Background: first reduction after the motor in a cheap steering servo, 300,000 a year. The gear spins at up to 2,600 rpm on a fixed 1.2 mm steel pin. Heights in mm from the top of the pin's seat, on which it runs; the seat is 2.6 across and stands 1.0 above the deck.
- Motor pinion: brass, module 0.3, 7 teeth, shift +0.6, 5.85 away, from -1.0 to 0.1.
- A bridge covers that pinion but is open within 5.17 of this gear's axis. The gear is dropped in from above.
- It drives a PA6-GF30 wheel of module 0.25, 38 teeth, shift -0.4, 6.0 away, from 0.95 to 2.25. That wheel's teeth are 0.06 thinner than standard, which leaves room for a thicker tooth on this gear.
- Another gear stands on its top face at 2.55 and turns independently.
- Stall torque 0.0078 N m.
- It should be quiet, must not wear the brass, and has to keep turning after damp storage.

Plain PA6 suits the fastest plastic gear: it runs quietly and has no glass to wear the brass pinion. It is injection moulded in one piece.

The centre distances give a 32-tooth wheel and a 10-tooth pinion. The wheel is 9.84 mm across, so it drops past the bridge's opening, and 0.8 mm wide, which is enough for 0.0078 / 0.0048 = 1.6 N. It has to reach below the top of the seat to meet the motor pinion, so the 5.2 mm hub is hollow and fits over the seat.

The pinion's top is a plain ring for the next gear to stand on, and its teeth fall away there to lead the mating wheel in. With a 1.24 mm bore, 0.44 mm remains under its roots. Plain nylon swells most, so the wheel's teeth are thinned. The weak point is the small pinion at stall, where damp nylon has no margin; that needs a test.

CAD program (CadQuery, mm):

```python
"""First gear. z = 0 is the underside of its wheel, 0.75 below the top of the pin's seat.

DECK_TOP, SEAT_B_TOP, BRIDGE_TOP and the GEAR_Z heights are measured from the underside of the case.
"""

from math import atan, cos, hypot, pi, radians, sin, sqrt, tan
import cadquery as cq

LIP_LEAD = 0.2
DECK_TOP = 17.8
INNER_R = 0.3
SMALL_LEAD = 0.1
SEAT_B_D, SEAT_B_TOP = 2.6, 18.8
BRIDGE_TOP = 20.0
RUNNING_PLAY = 0.04  # on the diameter: the gear on its pin
UNIT_PLAY = 0.05
END_PLAY = 0.2  # here only the reach of the search for the edge to fillet


class Teeth:
    """Involute spur teeth. Shift, addendum and thicker, which shares the strength out between the gears of a pair, are in modules."""

    def __init__(self, module, count, shift, addendum, thicker=0.0):
        self.module = module
        self.count = count
        self.shift = shift
        self.addendum = addendum
        self.thicker = thicker

    @property
    def base_r(self):
        return self.module * self.count / 2 * cos(radians(PRESSURE_ANGLE))

    @property
    def tip_r(self):
        return self.module * (self.count / 2 + self.shift + self.addendum)

    @property
    def foot_r(self):
        """Where the flank ends and the round of the root begins."""
        return max(self.base_r, self.module * (self.count / 2 + self.shift - 1))

    @property
    def half_tooth(self):
        """Half the angle that a tooth takes up on the base circle."""
        pressure = radians(PRESSURE_ANGLE)
        return (pi / 2 + 2 * self.shift * tan(pressure) + self.thicker - BACKLASH) / self.count + tan(pressure) - pressure

    def roll(self, r):
        """The angle through which the involute has unwound at radius r."""
        return sqrt((r / self.base_r) ** 2 - 1)

    @property
    def root_r(self):
        """The bottom of the one arc that is tangent to both flanks of a gap."""
        foot = self.roll(self.foot_r)
        centre = foot + pi / self.count - self.half_tooth
        return self.base_r * (1 / cos(centre) - tan(centre) + foot)


PRESSURE_ANGLE, BACKLASH = 20, 0.03  # in modules, taken off each tooth; each pair together is thinner still, most of all where the plain nylon gear meshes
WHEEL_1 = Teeth(0.3, 32, -0.6, 1.0, -0.15)
PINION_1 = Teeth(0.25, 10, 0.4, 1.05, 0.1)
FACE_1 = 0.8
FACE_2 = 1.3
GEAR_CLEAR, CASE_CLEAR = 0.3, 0.25  # between wheels that pass over each other; between a wheel and the case
GEAR_1_HUB_D = 5.2
GEAR_2_WEB = 0.8
GEAR_1_Z = DECK_TOP + CASE_CLEAR
GEAR_2_Z = BRIDGE_TOP + CASE_CLEAR + GEAR_2_WEB - FACE_2
GEAR_3_Z = GEAR_2_Z + FACE_2 + GEAR_CLEAR
GEAR_1_H = GEAR_3_Z - GEAR_1_Z  # the third gear stands on the first
TOOTH_LEAD = 0.2  # the tooth ends of a pinion fall away from its thrust ring, and lead the next wheel in
GATES, DIMPLE_D, DIMPLE_DEPTH = 3, 0.8, 0.3  # a ring of dimples under each moulded gear takes the stubs of its gates
GEAR_1_GATE_R = 2.1
PIN_B_D = 1.2
FLANK_STEPS = 6


def gear_outline(teeth, z, tooth_at=None, gap_at=None):
    """The outline of a spur gear at height z, with a tooth or a gap in the given direction."""
    step, foot, tip = 360 / teeth.count, teeth.roll(teeth.foot_r), teeth.roll(teeth.tip_r)

    def polar(r, angle):
        return r * cos(radians(angle)), r * sin(radians(angle))

    def flank(roll, middle, side):
        r, angle = teeth.base_r * hypot(1, roll), radians(middle) + side * (teeth.half_tooth - roll + atan(roll))
        return r * cos(angle), r * sin(angle)

    first = gap_at + step / 2 if tooth_at is None else tooth_at
    involute = [foot + (tip - foot) * sqrt(k / FLANK_STEPS) for k in range(FLANK_STEPS + 1)]
    outline = cq.Workplane("XY", origin=(0, 0, z))
    for k in range(teeth.count):
        middle = first + k * step
        outline = (
            outline.spline([flank(roll, middle, -1) for roll in involute])
            .threePointArc(polar(teeth.tip_r, middle), flank(tip, middle, 1))
            .spline([flank(roll, middle, 1) for roll in reversed(involute)])
            .threePointArc(polar(teeth.root_r, middle + step / 2), flank(foot, middle + step, -1))
        )
    return outline.close()


def moulded_pinion(teeth, foot, top, tooth_at):
    """A pinion that ends in a plain thrust ring, from which its teeth fall away."""
    ring_r, past_r = teeth.root_r - UNIT_PLAY, teeth.tip_r + UNIT_PLAY
    lead = (
        cq.Workplane("XZ")
        .polyline([(ring_r, top), (past_r, top - TOOTH_LEAD), (past_r, top)])
        .close()
        .revolve(360, (0, 0, 0), (0, 1, 0))
    )
    return gear_outline(teeth, foot, tooth_at=tooth_at).extrude(top - foot).cut(lead)


def gate_dimples(radius):
    dimple = cq.Solid.makeCone(DIMPLE_D / 2, DIMPLE_D / 2 - UNIT_PLAY, DIMPLE_DEPTH)
    return cq.Workplane("XY").polarArray(radius, 90, 360, GATES).eachpoint(lambda place: dimple.moved(place))


hub_top, thrust = GEAR_2_Z - GEAR_CLEAR - GEAR_1_Z, SEAT_B_TOP - GEAR_1_Z
hub_r, seat_r, pin_r = GEAR_1_HUB_D / 2, SEAT_B_D / 2 + LIP_LEAD, (PIN_B_D + RUNNING_PLAY) / 2
reach = hub_r + END_PLAY

# The hub is hollow over the pin's seat, and stands on its top
bore = (
    cq.Workplane("XZ")
    .polyline([
        (0, 0),
        (seat_r, 0),
        (seat_r, thrust),
        (pin_r + SMALL_LEAD, thrust),
        (pin_r, thrust + SMALL_LEAD),
        (pin_r, GEAR_1_H),
        (0, GEAR_1_H),
    ])
    .close()
    .revolve(360, (0, 0, 0), (0, 1, 0))
)

gear = (
    gear_outline(WHEEL_1, 0, gap_at=90)
    .extrude(FACE_1)
    .union(cq.Workplane("XY").circle(hub_r).extrude(hub_top))
    .edges(cq.selectors.BoxSelector(
        (-reach, -reach, FACE_1 - END_PLAY), (reach, reach, FACE_1 + END_PLAY), boundingbox=True
    ))
    .fillet(INNER_R)
    .union(moulded_pinion(PINION_1, hub_top, GEAR_1_H, 90))
    .cut(bore)
    .cut(gate_dimples(GEAR_1_GATE_R))
)

result = gear
```
